- Needed: 20,000 a year, for a pool robot used in sun and chlorinated water.
- The part houses the pump on top of the lid and takes the lifting loads.
- Datum: pump axis along y, 220 mm above the floor; robot's middle x = y = 0.
- Pump capsule: 70 mm across, hung from above at y = ±53 by straps with 3.5 mm screws at x = ±42, 18 mm above the axis. Its 22 mm neck rises at the middle to 39 mm above the axis, and a cable gland on it, just as wide, must pass the roof. With a duct 75 mm across at each end, and guard bars that stand 79 mm across as far as y = ±119, the pump is 286 mm long; it goes in from below.
- Lid: trough 135 mm wide, floor at z = 156; 3.5 mm screws come up at (±46, ±115) into the end plates.
- End plates close both ends from y = ±122 outward, each held by two 2.9 mm screws 33.5 mm beside and 35 mm above the axis.
- Two handles, one on each side, each with two roots and four 3.5 mm screws, at x = 43.5 or -43.5 and y = ±77 and ±89.
- Cord clamp plate on the roof: 3.5 mm screws at y = ±44.
- Loads: 150 N up at one handle, 106 mm off centre, or at the clamp; motor torque 0.35 N m.

Sunlight points to ASA, and the shape to injection moulding. The section is a rounded trapezoid whose sides lean 12 degrees, so it releases upward from a parting at its widest line. A side core draws out of each mouth.

The outer walls are 3 mm, which the side cores' draft thins to 2.2 mm at the sills' ends; the handle pockets' walls are 2.5 mm. The underside is open between y = ±103.5, and a notch 82 mm wide runs on through the short sills to y = ±146, so that the pump goes in with its ducts. Beside the notch, the sills pass the lid's screws into the end plates.

Two ribs shaped to the capsule form saddles at y = ±53, with the strap bosses beside them. The neck stands in a 22.4 mm hole with a collar. Torque reaches it at roughly 37 mm from the axis, so 0.35 N m is only 9.5 N there.

Each handle root sits in a pocket 26 mm deep. Its inner wall resists the tilt from a one-sided lift, which screws alone would have to hold on a very short lever.

CAD program (CadQuery, mm):

```python
"""Tunnel."""

import math
import cadquery as cq

WALL = 2.5
RIB_DRAFT, PIN_DRAFT = 0.6, 0.55
PILOT = {2.9: 2.3, 3.5: 2.8, 4.2: 3.3}  # for thread-forming screws
CLEAR = {2.9: 3.2, 3.5: 3.8, 4.2: 4.5}
BOSS = {2.9: 6.4, 3.5: 7.2, 4.2: 9}
VENT_HOLE, VENT_PITCH = 2, 3.2
PUMP_Z = 220
ROOF, SILL = 268, 156
TUNNEL_FOOT, TUNNEL_LEAN, TUNNEL_WALL = 70, 12, 3
SHOULDER_R, SILL_R = 9, 12
ROOF_END, SILL_END = 127, 176
SILL_START = 103.5
ROOF_VENT_Y, ROOF_VENT_D = 107, 9
TUNNEL_SCREW = (46, 115)
CORNER_SCREW = (33.5, 35)  # from the pump axis
NECK_HOLE, SILL_NOTCH = 22.4, (41, 146)  # they take the capsule's neck and pass the ducts
PLATE_SCREW_Y = 44
ROOT_X, ROOT_Y, ROOT_Z = 38.5, (64, 102), 242
HANDLE_SCREW_X, HANDLE_SCREW_Y = 43.5, (77, 89)
BACK_WALL = 122
CAPSULE_R = 35
STRAP_Y = 53
STRAP_X = 42
STRAP_EAR = 18
CORNERS = [(1, 1), (-1, 1), (-1, -1), (1, -1)]
NEAR = cq.Plane(origin=(0, 0, PUMP_Z), xDir=(1, 0, 0), normal=(0, -1, 0))
FAR = cq.Plane(origin=(0, 0, PUMP_Z), xDir=(-1, 0, 0), normal=(0, 1, 0))
ENDS = [cq.Location(NEAR), cq.Location(FAR)]
WIDEST = SILL + SILL_R


def tan(angle):
    return math.tan(math.radians(angle))


def four(x, y):
    return [cq.Location((a * x, b * y, 0)) for a, b in CORNERS]


def pair(y):
    return [cq.Location((0, -y, 0)), cq.Location((0, y, 0))]


def placed(body, places):
    """Copies of the body at all the places."""
    return cq.Workplane(obj=cq.Compound.makeCompound([body.val().moved(place) for place in places]))


def tapered(sketch, root, tip, draft=RIB_DRAFT):
    """The sketch stands at height root and narrows toward tip."""
    solid = cq.Workplane("XY").placeSketch(sketch).extrude(abs(tip - root), taper=draft)
    if tip < root:
        solid = solid.mirror("XY")
    return solid.translate((0, 0, root))


def block(x0, x1, y0, y1, tip, root, draft=RIB_DRAFT, r=0):
    """A rib, pad or pocket of this size at its tip, which grows by its draft toward root."""
    grow = abs(tip - root) * tan(draft)
    plan = cq.Sketch().rect(abs(x1 - x0) + 2 * grow, abs(y1 - y0) + 2 * grow)
    if r:
        plan = plan.vertices().fillet(r + grow)
    return tapered(plan, root, tip, draft).translate(((x0 + x1) / 2, (y0 + y1) / 2, 0))


def post(d, tip, root, draft=RIB_DRAFT):
    """A boss or cored hole of diameter d at its tip."""
    points = [(0, tip), (d / 2, tip), (d / 2 + abs(tip - root) * tan(draft), root), (0, root)]
    return cq.Workplane("XZ").polyline(points).close().revolve(360, (0, 0, 0), (0, 1, 0))


def pin(d, z0, z1):
    return post(d, z0, z1, 0)


def pilot(screw, mouth, end):
    """A cored hole for a thread-forming screw, of its nominal size 5 deep."""
    return post(PILOT[screw] - 2 * (abs(end - mouth) - 5) * tan(PIN_DRAFT), end, mouth, PIN_DRAFT)


def vent(z0, z1):
    """Four small holes round a cross, which let trapped air out."""
    return (
        cq.Workplane("XY", origin=(0, 0, z0))
        .rarray(VENT_PITCH, VENT_PITCH, 2, 2)
        .rect(VENT_HOLE, VENT_HOLE)
        .extrude(z1 - z0)
    )


def tunnel_section(inset):
    """The tunnel's rounded trapezoid about the pump axis, less inset all round."""
    low, high = SILL + inset, ROOF - inset
    foot, top = (TUNNEL_FOOT - (z - SILL) * tan(TUNNEL_LEAN) - inset * math.hypot(1, tan(TUNNEL_LEAN)) for z in (low, high))
    points = [(-foot, low - PUMP_Z), (foot, low - PUMP_Z), (top, high - PUMP_Z), (-top, high - PUMP_Z)]
    return (
        cq.Sketch()
        .polygon(points + points[:1])
        .vertices(">Y")
        .fillet(SHOULDER_R - inset)
        .reset()
        .vertices("<Y")
        .fillet(SILL_R - inset)
        .reset()
    )


def tunnel_bar(inset, half=SILL_END + 10):
    return cq.Workplane(NEAR).workplane(offset=-half).placeSketch(tunnel_section(inset)).extrude(2 * half)


def tunnel_mouth(start, end=SILL_END + 10):
    """The inside of a tunnel end, which opens outward by its draft; along the pump axis."""
    return tapered(tunnel_section(TUNNEL_WALL - (end - SILL_START) * tan(RIB_DRAFT)), end, start)


def rim_plane():
    """The leaning end of the tunnel, seen along the pump axis."""
    return cq.Plane(origin=(0, ROOF - PUMP_Z, ROOF_END), xDir=(1, 0, 0), normal=(0, SILL_END - ROOF_END, ROOF - SILL))


def make_tunnel():
    (y0, y1), under, ear = ROOT_Y, ROOF - TUNNEL_WALL, PUMP_Z + STRAP_EAR
    corner_screws = [end * cq.Location((way * CORNER_SCREW[0], CORNER_SCREW[1], 0)) for end in ENDS for way in (-1, 1)]

    # saddles of the motor capsule
    inside = placed(block(-60, 60, -1, 1, ear, ROOF), pair(STRAP_Y))
    inside = inside.cut(placed(pin(2 * CAPSULE_R, -STRAP_Y - 4, STRAP_Y + 4), [ENDS[0]]))
    for a, b in CORNERS:
        inside = inside.union(block(a * (ROOT_X - WALL), a * 70, b * (y0 - WALL), b * (y1 + WALL), ROOT_Z - WALL, ROOF))
        inside = inside.union(block(a * 29.5, a * ROOT_X, b * y1, b * (y1 + WALL), PUMP_Z + CORNER_SCREW[1] - 4.5, ROOF))
    inside = (
        inside.union(placed(post(BOSS[3.5], ear, ROOF), four(STRAP_X, STRAP_Y)))
        .union(placed(post(BOSS[3.5], PUMP_Z + CAPSULE_R + 1, ROOF), pair(PLATE_SCREW_Y)))
        .union(post(NECK_HOLE + 4.2, PUMP_Z + CAPSULE_R + 0.6, ROOF))  # takes the motor's torque and thrust from the capsule's neck
        .union(placed(post(BOSS[2.9], BACK_WALL, SILL_START), corner_screws))
    )

    room = (
        tunnel_bar(TUNNEL_WALL, SILL_START)
        .union(cq.Workplane("XY", origin=(0, 0, WIDEST - 10)).box(200, 2 * SILL_START, 20))  # open underneath between the sills
        .union(placed(tunnel_mouth(SILL_START), ENDS))
        .cut(inside)
    )

    tunnel = tunnel_bar(0)
    rims = [cq.Plane(end * cq.Location(rim_plane())) for end in ENDS]
    for rim in rims:
        tunnel = tunnel.cut(cq.Workplane(rim).rect(600, 600).extrude(200))
    for rim in rims:
        tunnel = tunnel.edges().filter(lambda e: abs((e.Center() - rim.origin).dot(rim.zDir)) < 0.01).fillet(1.4)
    tunnel = tunnel.cut(room)
    tunnel = tunnel.cut(block(-SILL_NOTCH[0], SILL_NOTCH[0], -SILL_NOTCH[1], SILL_NOTCH[1], SILL + 5, SILL - 1, r=4))
    for a, b in CORNERS:  # pockets for the handles' roots
        tunnel = tunnel.cut(block(a * ROOT_X, a * 70, b * y0, b * y1, ROOT_Z, ROOF + 2))
    for y in HANDLE_SCREW_Y:
        tunnel = tunnel.cut(placed(pin(CLEAR[3.5], ROOT_Z - 4, ROOT_Z + 1), four(HANDLE_SCREW_X, y)))
    return (
        tunnel.cut(placed(pilot(3.5, ear, ROOF - 3.5), four(STRAP_X, STRAP_Y)))
        .cut(placed(pin(CLEAR[3.5], SILL - 1, SILL + 4), four(*TUNNEL_SCREW)))
        .cut(placed(pilot(2.9, BACK_WALL, SILL_START + 1.5), corner_screws))
        .cut(placed(pilot(3.5, ROOF, PUMP_Z + CAPSULE_R), pair(PLATE_SCREW_Y)))
        .cut(post(NECK_HOLE, ROOF, PUMP_Z + CAPSULE_R))
        .cut(placed(pin(ROOF_VENT_D, ROOF - 0.6, ROOF + 1), pair(ROOF_VENT_Y)))
        .cut(placed(vent(under - 1, ROOF), pair(ROOF_VENT_Y)))
    )


result = make_tunnel()
```
